- Keeps chips of 1.5 mm and larger out of a power tool's motor where its fan blows the air out.
- The motor can is 42 mm in diameter. Measured from the rear edge of this 42 mm body, six air windows, each 15 mm round the can and 6 mm along it, lie from 42 to 48 mm.
- A housing rib ends at 40.7 mm, and a gear cover begins at 50.5 mm.
- Radial room over the can: 0.5 mm.
- It goes on over the can's front end before the gear cover is fitted.
- Warm air, damp and metal dust. It carries no load, but shows through the housing's outlets and should look dark.
- Yearly need: 200,000.

With only 0.5 mm of radial room, I use 0.3 mm stainless 304 strip, punched flat, rolled into a band and blackened. Stainless stands the damp.

The holes are 1.1 mm, so a 1.5 mm chip can't pass. Of four rows of 80, about 57 columns and three and a half rows lie over the motor's windows: 57 × 3.5 × 0.95 = 190 mm² open, against 540. That is the price of stopping chips. The holes are 1.6 mm apart, which leaves webs of 0.5 mm, wider than the sheet is thick, so they survive punching.

The band is 9.4 mm wide and sits between rib and gear cover with 0.4 mm to spare. It stops 3.6 degrees short of a full ring. This 1.3 mm gap lets it open slightly as it slides over the can, and saves a welded seam.

CAD program (FreeCAD, mm):

```python
"""Vent screen. An open band round the motor's fan windows, behind all four outlets. z = 0 is its rear edge, 40.9 mm ahead of the can's, and z runs forward."""

import math
import FreeCAD as App
import Part
from FreeCAD import Vector

MOTOR_D = 42
SCREEN_WIDTH = 9.4
SCREEN_SHEET = 0.3
SCREEN_HOLE = 1.1
SCREEN_ROWS = 4
SCREEN_COLUMNS = 80
SCREEN_STEP = 4.4


def screen_holes():
    """Angle round the band, and place across it."""
    pitch = math.radians(SCREEN_STEP) * MOTOR_D / 2
    return [(SCREEN_STEP * (k + 1), SCREEN_WIDTH / 2 + pitch * (row - (SCREEN_ROWS - 1) / 2)) for k in range(SCREEN_COLUMNS) for row in range(SCREEN_ROWS)]


band = Part.makeCylinder(
    MOTOR_D / 2 + SCREEN_SHEET, SCREEN_WIDTH, Vector(0, 0, 0), Vector(0, 0, 1),
    SCREEN_STEP * (SCREEN_COLUMNS + 1)
).cut(Part.makeCylinder(MOTOR_D / 2, SCREEN_WIDTH))

holes = Part.makeCompound([
    Part.makeCylinder(
        SCREEN_HOLE / 2, 1, Vector(MOTOR_D / 2 - 0.5, 0, z), Vector(1, 0, 0)
    ).rotated(Vector(0, 0, 0), Vector(0, 0, 1), angle)
    for angle, z in screen_holes()
])

result = band.cut(holes)
Part.show(result)
```
